- Hollow gear that takes a robot wrist's second roll from a pinion to a bevel gear.
- Datum: the point where the two roll axes meet, measured back along the first.
- Bevel mate: 34 teeth, module 2.5; the hoses' path turns 60° there.
- Pinion: 20 teeth, module 1, 40 mm off the axis, from 93 to 105 mm. Another wheel starts at 106 mm.
- Carried by two ball bearings 65 × 80 × 7, at 40 to 47 and 67 to 74 mm, with a 0.5 mm shim in front of the first and a lock nut M65 × 1 up to 81 mm.
- Inside turns a 50 mm tube, in a bearing 50 × 65 × 7 at 27 to 34 mm and a needle bearing of 58 mm outside at 52 to 72 mm. The tube's own bevel crown, 64.5 mm across, reaches back to 24 mm.
- The housing round the bevel teeth has an 88 mm bore.
- Torque 40 N·m, 60 N·m peak. Greased. 300 a year.

Both gears belong on one piece, because a joint between them would need wall that is not there. The pinion's distance gives 60 spur teeth, and the bevel end has 34 to match its mate. Its crown is 87 mm, just inside the housing.

From the crown the outside steps down: 74, 70, 65 and then 62 mm over the spur teeth. Bearings and nut therefore slip on from behind.

Behind the bevel teeth the thinnest wall is at the hob's run-out groove, 57 mm over a 51.5 mm bore, which leaves 2.75 mm. At 60 N·m the shear stress there is only about 5 MPa. The needle seat ends at 72 mm, 9 mm before that groove, so the two do not thin the wall together. The two shoulders next to the crown and the groove's corners have a 1 mm radius against cracks in hardening.

The steel is 16MnCr5, turned, milled and hobbed, then case-hardened, with the bearing seats ground.

The model, in build123d:

```python
"""Ring gear 5."""

import math
from typing import NamedTuple
from build123d import *

class Turned(NamedTuple):
    """A round piece along z. Steps are (diameter, from, to); a pair of diameters makes a cone."""
    outside: list
    inside: list = ()
    grooves: list = ()
    recesses: list = ()
    edge: float = 0.4
    thread: tuple = ()
    blends: list = ()  # inside corners (diameter, z) that are rounded


def polar(radius, angle):
    return radius * math.cos(math.radians(angle)), radius * math.sin(math.radians(angle))


def up(z):
    return Pos(0, 0, z)


WRIST_ANGLE = 60
Z = Vector(0, 0, 1)
BASE = Location()
PRESS = 0.05
SEAT = 0.012
BLEND = 1  # radius in the hardened gear's corners
WRIST_MODULE = 1
RING_TEETH = {4: 106, 5: 60, 6: 60}
RING_FACE = {4: (114, 127), 5: (93, 105), 6: (106, 114)}
SPUR_BACKLASH = 0.05
BEVEL_BACKLASH = 0.05
SHIM = 0.5
BEVEL_MODULE = 2.5
OUTER_BEVEL = 34
BEVEL_ADDENDUM = 2
BEVEL_DEDENDUM = 2.5
OUTER_CROWN = [((74, 87), 19.4, 22.8), (87, 22.8, 30)]
INNER_CROWN = [((54.2, 64.5), 13.7, 16.3), (64.5, 16.3, 24)]
HUB_END = 81
RING_5_BEARINGS, NUT_SEAT, NEEDLE_SEAT = (40, 67), 74, 72
RUN_OUT = (57, HUB_END, RING_FACE[5][0])  # for the hob
RING_GEAR_5 = Turned([*OUTER_CROWN, (74, 30, 37), (70, 37, RING_5_BEARINGS[0] - SHIM), (65 + SEAT, RING_5_BEARINGS[0] - SHIM, NUT_SEAT), (65, NUT_SEAT, HUB_END), (62, HUB_END, RING_FACE[5][1])],
                     [(68, 19.4, 27), (65 - SEAT, 27, 34), (61, 34, 37), (58 - PRESS, 37, NEEDLE_SEAT), (51.5, NEEDLE_SEAT, RING_FACE[5][1])],
                     [(63.4, NUT_SEAT - 0.3, NUT_SEAT + 1.7), RUN_OUT], edge=0.3, thread=(65, NUT_SEAT + 1.7, HUB_END),
                     blends=[(74, 30), (70, 37), *((RUN_OUT[0], z) for z in RUN_OUT[1:])])


def rod(d, z0, z1, at=BASE):
    return at * Solid.make_cylinder(d / 2, z1 - z0, Plane.XY.offset(z0))


def cut(*solids):
    add(list(solids), mode=Mode.SUBTRACT)


def bore(steps, at=BASE):
    for step in steps:
        cut(rod(*step, at))


def spun(points):
    """The solid that a closed (radius, z) profile sweeps about z."""
    return Solid.revolve(Face(Wire.make_polygon([(r, 0, z) for r, z in points])), 360, Axis.Z)


def flank(steps, edge, way):
    """The (radius, z) line of a row of steps with its square outer corners chamfered; way is 1 outside, -1 in a bore."""
    points = [(d / 2, z) for size, *span in steps for d, z in zip(size if isinstance(size, tuple) else (size, size), span)]
    points = [(points[0][0] - way * 9, points[0][1]), *dict.fromkeys(points), (points[-1][0] - way * 9, points[-1][1])]
    line = []
    for before, here, after in zip(points, points[1:], points[2:]):
        a, b = Vector(here) - Vector(before), Vector(after) - Vector(here)
        size = min(edge, 0.45 * a.length, 0.45 * b.length)
        if here[0] and way * a.normalized().cross(b.normalized()).Z > 0.98:
            line += [tuple(p)[:2] for p in (Vector(here) - a.normalized() * size, Vector(here) + b.normalized() * size)]
        else:
            line.append(here)
    return line


def turn(shape):
    """Revolves a round piece and cuts its grooves."""
    outside = flank(shape.outside, shape.edge, 1)
    add(spun([(0, outside[0][1]), *outside, (0, outside[-1][1])]))
    if shape.inside:
        inside = [p for p in flank(shape.inside, shape.edge, -1) if p[0]]
        cut(spun([(0, inside[0][1]), *inside, (0, inside[-1][1])]))
    for d, z0, z1 in shape.grooves:
        cut(spun([(d / 2, z0), (d, z0), (d, z1), (d / 2, z1)]))
    bore(shape.recesses)


def blend(part, shape):
    """Rounds the inside corners of a round piece."""
    circles = part.edges().filter_by(GeomType.CIRCLE)
    fillet([e for e in circles for d, z in shape.blends if abs(e.radius - d / 2) + abs(e.arc_center.Z - z) < 1e-3], BLEND)


def polygon(points):
    return Face(Wire.make_polygon(points))


def half_tooth(module, teeth, radius, backlash):
    """Half the angle, in degrees, that a 20 degree involute tooth takes at a radius."""
    pitch = module * teeth / 2
    pressure = math.acos(min(1, pitch * math.cos(math.radians(20)) / radius))
    return math.degrees((math.pi * module / 2 - backlash) / (2 * pitch) + math.tan(math.radians(20)) - math.radians(20) - math.tan(pressure) + pressure)


def spur_flanks(module, teeth, addendum=1.25, dedendum=1.25, backlash=SPUR_BACKLASH):
    """The flanks of a spur gear in turn round it, three points each, with a tooth on +x."""
    pitch = module * teeth / 2
    radii = (max(pitch - dedendum * module, pitch * math.cos(math.radians(20))), pitch, pitch + addendum * module)
    return [[polar(r, 360 * k / teeth + side * half_tooth(module, teeth, r, backlash)) for r in radii[::-side]] for k in range(teeth) for side in (-1, 1)]


def spur_teeth(module, teeth, z0, z1, backlash=SPUR_BACKLASH):
    """Cuts the gaps between the teeth of a spur gear."""
    flanks, root, gaps = spur_flanks(module, teeth, backlash=backlash), module * (teeth / 2 - 1.25), []
    for falling, rising in zip(flanks[1::2], flanks[2::2] + flanks[:1]):
        floor = [Vector(falling[2]), Vector(falling[2]).normalized() * root, Vector(rising[0]).normalized() * root, Vector(rising[0])]
        edges = [Edge.make_three_point_arc(*falling), *(Edge.make_line(a, b) for a, b in zip(floor, floor[1:]) if (b - a).length > 1e-6),
                 Edge.make_three_point_arc(*rising), Edge.make_line(rising[2], falling[0])]
        gaps.append(Solid.extrude(up(z0) * Face(Wire(edges)), Z * (z1 - z0)))
    cut(*gaps)


def bevel_gap(teeth):
    """A bevel gear's tooth gap on +x, seen from the cones' apex: its outline in the plane z = 1."""
    cone = math.radians(90 - WRIST_ANGLE / 2)
    pitch, sides = BEVEL_MODULE * teeth / 2, []
    back = pitch / math.cos(cone)
    for height in (-BEVEL_DEDENDUM, -1.2, 0, 1.2, BEVEL_ADDENDUM + 0.5):
        virtual = teeth / math.cos(cone)
        along, across = polar(back + height, 180 / virtual - half_tooth(BEVEL_MODULE, virtual, back + height, BEVEL_BACKLASH))
        z = pitch / math.tan(cone) - (along - back) * math.sin(cone)
        sides.append(((pitch + (along - back) * math.cos(cone)) / z, across / z))
    return [(x, -y) for x, y in sides] + sides[::-1]


def bevel_teeth(teeth, phase):
    """Cuts the gaps of a straight bevel gear whose apex is the origin; phase is 0 for a gap on +x, 0.5 for a tooth."""
    crown = OUTER_CROWN if teeth == OUTER_BEVEL else INNER_CROWN
    near, far = ([Vector(x, y, 1) * z for x, y in bevel_gap(teeth)] for z in (crown[0][1] - 1, crown[1][2] - 0.5))
    walls = [polygon([near[k - 1], near[k], far[k], far[k - 1]]) for k in range(len(near))]
    gap = Solid(Shell([polygon(near[::-1]), *walls, polygon(far)]))
    cut(*(Rot(0, 0, 360 * (k + phase) / teeth) * gap for k in range(teeth)))


with BuildPart() as gear:
    turn(RING_GEAR_5)
    blend(gear, RING_GEAR_5)
    spur_teeth(WRIST_MODULE, RING_TEETH[5], *RING_FACE[5])
    bevel_teeth(OUTER_BEVEL, 0)

result = gear.part
```
